- Couples a syringe pump's pusher to its lead screw, and lets go when a button is pressed.
- Datum: floor of an upright 12 mm bore in the pusher.
- Stainless screw, 8 mm, lead 1.25, crossing the bore 20.5 mm above the floor. Buttress thread 0.75 deep: loaded flank square, back flank 30°.
- Spring on the floor: 8 mm outside, 13.5 mm long in mesh, lifting with 13 N.
- Travel: 2.5 mm down to the floor. The screw must then pass freely.
- A fixed 3 mm pin, 5 mm above the floor and parallel to the screw, comes in from the side away from the syringes, reaches to 4.4 mm from the bore's axis and must stop the nut turning.
- Button: 5.94 mm spigot, 2.5 mm long, bonded into the top, which lies 30 mm above the floor in mesh.
- Load: up to 220 N along the screw. Greased; 400 a year.

Brass C360 runs well on a greased stainless screw and cuts cleanly. The nut is a turned plunger, 11.94 mm across and 27.5 long, with 0.06 mm of play in its bore.

The cross hole is a keyhole. Its lower part has a 7 mm bore with the buttress thread; its upper part, 9 mm across, has none. When the nut drops 2.5 mm, the 9 mm part lies round the screw with 0.5 mm to spare. The threaded part is set 0.2 mm high and cut with play, so that it seats from below.

About nine half turns engage, some 0.6 mm deep. That is roughly 60 mm², so 220 N gives about 4 MPa.

An 8.5 mm well takes the spring. It is 11 mm deep and leaves 3 mm of brass under the thread. A 3.06 mm slot, open at the bottom, slides over the pin and keeps the nut square to the screw within about 0.6 of a degree.

The model, in CadQuery:

```python
"""Half nut. z = 0 is its underside, 2.5 mm above the bore's floor in mesh; x runs along the screw, toward the syringes.

AXIS_Z, DIP_Z, NUT_FLOOR, NUT_Z and KEY_Z count from the pump's deck, 4 mm below the bore's floor.
"""

from math import copysign, radians, tan
import cadquery as cq

AXIS_Z = 24.5
BLOCK_X, BLOCK_T = 82, 30
FACE_X = BLOCK_X - BLOCK_T / 2
PUSHER_X = -10
DIP_Z = 34
NUT_D, NUT_FLOOR, RELEASE = 12, 4, 2.5
NUT_Z, NUT_PLAY, KEYHOLE_D = NUT_FLOOR + RELEASE, 0.06, 9
NUT_BORE, NUT_FLOAT, FLANK_GAP = 7, 0.2, 0.1  # its thread has play all round, and is lifted by as much
WELL_D, WELL_H = 8.5, 11  # seat of the nut spring
KEY_D = 3
KEY_Z = 9
KEYWAY_W, KEYWAY_H = KEY_D + NUT_PLAY, KEY_Z - NUT_FLOOR + 0.5
SPIGOT_D = 6
SCREW_D = 8
LEAD = 1.25
THREAD_ROOT = 0.5
BACK_FLANK = 30
CAP_T = 3
CAP_SINK = 0.5
SHOULDER_X = FACE_X + CAP_SINK + CAP_T
ALONG = (0, 90, 0)


def thread_groove(root, mouth):
    """One turn of the buttress groove between two radii, from -x round to -x, with its square flank at z = LEAD on +x."""
    floor = copysign(THREAD_ROOT, mouth - root)
    return (
        cq.Workplane("XZ")
        .polyline([(root, 0), (mouth, 0), (mouth, floor + (mouth - root) * tan(radians(BACK_FLANK))), (root, floor)])
        .close()
        .sweep(cq.Wire.makeHelix(LEAD, LEAD, root), isFrenet=True)
        .rotate((0, 0, 0), (0, 0, 1), 180)
        .translate((0, 0, LEAD / 2))
    )


length, axis = DIP_Z - NUT_Z, AXIS_Z - NUT_Z
flank = (SHOULDER_X - PUSHER_X) % LEAD + FLANK_GAP

nut = (
    cq.Workplane("XY")
    .circle((NUT_D - NUT_PLAY) / 2)
    .extrude(length)
    .faces("<Z")
    .edges()
    .chamfer(0.3)
    .cut(cq.Workplane("XY").circle(WELL_D / 2).extrude(WELL_H))
    .cut(cq.Workplane("YZ").slot2D(2 * KEYWAY_H + KEYWAY_W, KEYWAY_W, 90).extrude(-NUT_D))
)
for z, d in (axis + NUT_FLOAT, NUT_BORE), (axis + RELEASE, KEYHOLE_D):
    nut = nut.cut(cq.Workplane("YZ").center(0, z).circle(d / 2).extrude(NUT_D, both=True))

# each turn begins and ends in the open keyhole, above the thread
groove = thread_groove(SCREW_D / 2 + NUT_FLOAT, NUT_BORE / 2 - 0.05).val()
for i in range(-7, 6):
    nut = nut.cut(groove.moved(cq.Location((flank + LEAD * i, 0, axis + NUT_FLOAT), ALONG)))

nut = nut.cut(cq.Workplane("XY", origin=(0, 0, axis + RELEASE)).circle(SPIGOT_D / 2).extrude(length))

result = nut
```
